Two floor rollers turn on one 15 mm pin across a lifting fork. Please design the rings that keep them in place along it: one between the rollers and two on each side. All five must be the same part. With two pins a robot that makes 4,000 a year.

Measured from the pin's middle, the lift's arms have their inner faces at ±51.5 mm. Each roller's hub is 27 mm long, with end faces 20 mm across; its tyre is 25 mm wide, centred on the hub. The tyres pass through an opening that ends at ±36 mm and must not touch it.

The rollers must never be clamped, whatever the tolerances. The rings see only a light side thrust, plus dust and damp from the floor.

Between the arms there are 103 mm, and the two hubs take 54, so 49 mm is left for five rings. At 9.5 mm each they fill 47.5 mm. The remaining 1.5 mm is shared play, enough that no hub is pinched. With all that play on one side, a tyre's outer face reaches 31.5 mm from the middle, still 4.5 mm inside the opening.

The outside diameter is 20 mm, equal to the hub's end face, so the ring bears on all of it and rubs on nothing else. A 15.2 mm bore slides over the pin by hand.

A plain ring in this number suits turning from bar, and free-cutting steel breaks its chips well. Both outer edges have a 0.3 mm chamfer. Zinc plating keeps off floor damp. The side thrust is too small to call for a harder steel.

CAD program (OpenSCAD, mm):

```openscad
// Pin spacer.

$fn = 96;

pin_d = 15;
spacer_l = 9.5;

bore = pin_d + 0.2;
d = 20;
length = spacer_l;
chamfer = 0.3;

rotate_extrude()
    polygon([
        [bore / 2, 0],
        [d / 2 - chamfer, 0],
        [d / 2, chamfer],
        [d / 2, length - chamfer],
        [d / 2 - chamfer, length],
        [bore / 2, length]
    ]);
```
